Pressed by a plunger when an isolator's handle is padlocked, this pin pushes an interlock slider aside to bar the door. From the door's front face, it runs in a 5.2 mm bezel bore 4.4 to 12 mm in front, where it must rest flush and keep out hose water, passes an 8.9 mm hole in the 1 mm door, then an 8.9 mm eye, 1.7 mm off its axis, in the 3 mm thick slider that starts 1.2 mm behind and can shift 0.2 mm further back, and ends in a 5.7 mm guide cup whose floor is 13.4 mm behind. The stroke is 4.8 mm at most but only 1.8 mm with a thin shackle, which must already move the slider 1.2 mm sideways; a 3.5 mm spring, 16 mm long at rest, returns the pin from the cup's floor with about 8.5 N, and 4,000 are needed a year.

The thin shackle sets the shape, as it gives only 1.8 mm of stroke. A cone of 35° to the axis starts 1.4 mm behind the door's front face, where the slider's front face lies once its 0.2 mm of play is taken up, so that stroke moves the slider 1.8 × tan 35° = 1.26 mm. A cone that started level with the slider's front face at 1.2 mm would first push the slider back through this play, which would leave (1.8 − 0.2) × tan 35° = 1.12 mm, 0.08 mm less than needed. The cone ends at 8.3 mm diameter after 2 mm, and deeper strokes only slide past.

Every surface is round about one axis, so the pin is turned from 303 stainless, which cuts freely and resists the wash water at its outer end.

The 5 mm stem carries a 3.5 × 1 mm O-ring in a 3.7 mm groove, which leaves 0.75 mm for the 1 mm cord. The groove stays inside the bezel's bore at full stroke. The 8.3 mm shoulder meets the bezel's inner end and sets the pin flush with the outer face.

Below the cone a 5.5 mm spigot runs in the cup. It is bored 3.8 mm and holds most of the spring, which otherwise would need a much deeper cup. Its tip meets the cup's floor after 5.2 mm.

CAD program (CadQuery, mm):

```python
"""Padlock pin, with a short cone for the small stroke that a thin shackle gives. Z from the door's front face."""

from math import radians, tan
import cadquery as cq

SHEET = 1  # thickness of the door
BEZEL_H = 12
TOOL_X = -10
TOOL_Y = 13.5
PLUNGER_X = 19
SLIDER_Z = -SHEET - 0.2
CONE_START = SLIDER_Z - 0.2  # the slider's front face, once its play is taken up
RELEASE_AT, PADLOCK_AT = (TOOL_Y, -TOOL_X), (PLUNGER_X, 0)  # across and up from the handle's axis: another pin, and this one
CONES = {RELEASE_AT: 10, PADLOCK_AT: 8.3}
CONE_TOP = 4.4
CONE_ANGLE = 35
RELEASE_D, GROOVE_D, GROOVE_Z, GROOVE_W = 5, 3.7, 9.9, 1.5
SPIGOT_D, SPIGOT_TIP, SPIGOT_BORE, SPIGOT_SEAT = 5.5, -8.2, 3.8, 2.6
BORE_TIP = SPIGOT_SEAT + 0.3 * SPIGOT_BORE


def cone_rim(cone):
    return CONE_START + (cone - SPIGOT_D) / 2 / tan(radians(CONE_ANGLE))


cone = CONES[PADLOCK_AT]

result = (
    cq.Workplane("XZ")
    .polyline([
        (0, BORE_TIP), (SPIGOT_BORE / 2, SPIGOT_SEAT), (SPIGOT_BORE / 2, SPIGOT_TIP), (SPIGOT_D / 2, SPIGOT_TIP), (SPIGOT_D / 2, CONE_START),
        (cone / 2, cone_rim(cone)), (cone / 2, CONE_TOP), (RELEASE_D / 2, CONE_TOP),
        (RELEASE_D / 2, GROOVE_Z), (GROOVE_D / 2, GROOVE_Z), (GROOVE_D / 2, GROOVE_Z + GROOVE_W), (RELEASE_D / 2, GROOVE_Z + GROOVE_W),
        (RELEASE_D / 2, BEZEL_H), (0, BEZEL_H),
    ])
    .close()
    .revolve(360, (0, 0, 0), (0, 1, 0))
)
```
